A camera arm folds at three joints, and each joint has a pivot on its left and another on its right. Leads and push rods run through the middle, so nothing may cross from side to side at a joint. At every pivot a 4 mm aluminium link plate, with a 10 mm reamed hole, lies 6 mm outside the next plate. That inner plate carries a sealed ball bearing: 12 mm bore, 5 mm wide, inner ring 14.9 mm outside. Its 23 mm flange stands 1.1 mm proud into the gap. Design the pin that belongs to the outer plate and runs in the bearing. A shove on the raised camera puts about 1 kN across one pin. The arm swings slowly and lives outdoors. 480 a year.

No shaft may cross at a joint, so each side gets a stub that its own plate must hold upright. It is turned from 38 mm bar in 303 stainless, which needs no plating on the bearing seat.

A 9.97 mm spigot centres it in the plate. The flange, 37 x 4.4 mm, lies against the plate's inner face and has four M4 threads on a 28 mm circle. They take the tilt: 1 kN acts about 7.4 mm from the plate, only 7.4 Nm. M4 x 8 screws from outside end within the flange.

Next comes a land of 14.6 mm diameter, 0.5 mm high. It touches only the bearing's inner ring and keeps the flange off the seal. Flange, land and the bearing's own flange add up to the 6 mm gap. The 12 mm journal runs the bearing's full width and ends in a chamfer.

CAD program (CadQuery, mm):

```python
"""Pivot pin."""

import cadquery as cq

PLATE_T, PIVOT_PCD, PIVOT_FLANGE = 4, 28, 4.4

# (diameter, z)
PIVOT_PIN = [(0, -PLATE_T - 1), (9, -PLATE_T - 1), (9.97, -PLATE_T - 0.5), (9.97, 0), (37, 0), (37, PIVOT_FLANGE), (14.6, PIVOT_FLANGE),
             (14.6, 4.9), (12, 4.9), (12, 10), (11, 10.5), (0, 10.5)]
PIVOT_SCREW_D = 4

pin = (
    cq.Workplane("XZ")
    .polyline([(d / 2, z) for d, z in PIVOT_PIN])
    .close()
    .revolve(360, (0, 0, 0), (0, 1, 0))
)

screw_holes = (
    cq.Workplane("XY")
    .polarArray(PIVOT_PCD / 2, 45, 360, 4)
    .circle(PIVOT_SCREW_D / 2)
    .extrude(PIVOT_FLANGE)
)

result = pin.cut(screw_holes)
```
